- Keeps two steel faces from rubbing in a nut runner's spindle.
- One face stands still: the end of a nose, flat from 46 mm diameter outwards.
- The other turns at up to 145 rpm: the front of a drive sleeve's rim, 50 mm across. The sleeve's body, 42 mm across, passes through the part, and meets the rim in a corner radius of 0.5 mm.
- The faces are 2.5 mm apart, of which about 0.5 mm must stay free.
- Just behind lies a bore of 52 mm, which the part may drift into and must not jam in.
- Axial load is light: only the drag of a shaft that slides in the sleeve. Some grease is present.
- It must come apart by hand when the drive is pulled out.
- 100 a year.

Steel turns slowly against steel here, under little load and with little grease. A loose ring of phosphor bronze between them is enough, and it needs no fastening, so the drive still pulls straight out.

The gap of 2.5 mm less 0.5 mm of play gives 2 mm sheet. The bore is 42.6 mm, so the ring hangs on the sleeve's body with 0.3 mm all round. The outside is 51 mm. That covers the whole rim, and still passes into the 52 mm bore behind without jamming.

Both edges of the bore have a chamfer of 0.5 mm. The corner radius reaches 0.5 mm out from the sleeve's body, and the bore stands only 0.3 mm off it, or touches it where the ring hangs. A sharp edge would overlap the radius by 0.2 to 0.5 mm and keep the ring from lying flat on the rim. The chamfer clears the radius even where the ring hangs, and with one on each side it fits either way round.

A plain flat ring suits the laser. It is cut from sheet, then the chamfers are turned and the outside is deburred, since a burr would score the faces. A stamping die would never pay at a hundred a year.

The model, in FreeCAD:

```python
"""Sleeve washer."""

import FreeCAD as App
import Part
from FreeCAD import Vector

THRUST_T = 2
SLEEVE_D = 42
SLEEVE_RIM_D = 50


def make_sleeve_washer():
    """Between the end of the nose and the rim of the drive sleeve, whose corner radius the chamfers clear."""
    bore, d = SLEEVE_D + 0.6, SLEEVE_RIM_D + 1
    washer = Part.makeCylinder(d / 2, THRUST_T).cut(Part.makeCylinder(bore / 2, THRUST_T))
    bore_edges = [
        e for e in washer.Edges
        if isinstance(e.Curve, Part.Circle) and abs(e.Curve.Radius - bore / 2) < 1e-6
    ]
    return washer.makeChamfer(0.5, bore_edges)


result = make_sleeve_washer()
Part.show(result)
```
